The control cabinet of a tray store hangs on the side of the machine. This part forms its back, its two sides and the upright edges that the door closes on.

Datum: centre of the back's outer face.
- Hangs on four M8 studs, 350 mm left and right, 510 mm above and 540 mm below. Each has a weld flange at its foot, 9 mm across and 1 mm high. The whole cabinet weighs 95 kg.
- Roof and floor are 2 mm sheets, 900 x 320 mm, that cover the ends; their outer faces are 1,200 mm apart.
- The door's seal, 15 mm wide, is stuck on the front edges, 424 to 439 mm from the middle. Hinge barrels 14 mm wide stand at its outer edge, centred at 442 mm, and the seal is trimmed round them.
- An 800 mm wide panel goes in from the front. Its devices reach 173 mm from the datum, and cables need 100 mm in front of them.
- Dusty hall; few seams.
- Six a year.

Dust gets in at seams, so back, sides and front edges are one sheet. It is 2 mm DC01, which bends well, cut by laser and folded four times. The only seams left are those to roof and floor.

The shell is 900 mm wide and 320 mm deep, like the two sheets that close it, and 1,196 mm high, so that they lie on its ends and make up 1,200 mm. Devices and cables take 273 mm of the depth.

The front lips are 35 mm wide, from 415 to 450 mm. They hold the seal and the hinges at its outer edge. The opening between them is 830 mm, so the panel passes with 15 mm on each side. The lips are bent first, as the brake can't reach them once the sides are up.

Four 10 mm holes take the M8 studs and clear their 9 mm flanges by 0.5 mm all round. Each bears about 233 N, or 26 MPa where the edge of the sheet rests on the 1 mm high flange.

The part in CadQuery (millimetres):

```python
"""Cabinet shell, drawn lying on its back: the origin is the datum, y is up and z runs from the back to the door."""

import cadquery as cq

TIE_Z = (650, 1700)
STUD_HOLE = 10  # clears the 9 mm flanges of the M8 studs, which are welded to the machine through a template
CABINET_W, CABINET_H, CABINET_D, CABINET_Z, SKIN, LIP = 900, 1200, 320, 1190, 2, 35
HANG_STUDS = [(x, z - CABINET_Z) for x in (-350, 350) for z in TIE_Z]
SHELL_H = CABINET_H - 2 * SKIN

# the inside radius of the bends is one thickness
inside = (
    cq.Workplane("XY", origin=(0, 0, SKIN))
    .box(CABINET_W - 2 * SKIN, SHELL_H, CABINET_D - 2 * SKIN, centered=(True, True, False))
    .edges("|Y")
    .fillet(SKIN)
)
door_opening = cq.Workplane("XY", origin=(0, 0, CABINET_D - SKIN)).box(
    CABINET_W - 2 * LIP, SHELL_H, SKIN, centered=(True, True, False)
)

shell = (
    cq.Workplane("XY")
    .box(CABINET_W, SHELL_H, CABINET_D, centered=(True, True, False))
    .edges("|Y")
    .fillet(2 * SKIN)
    .cut(inside)
    .cut(door_opening)
    .copyWorkplane(cq.Workplane("XY", origin=(0, 0, SKIN)))
    .pushPoints(HANG_STUDS)
    .hole(STUD_HOLE, SKIN)
)

result = shell
```
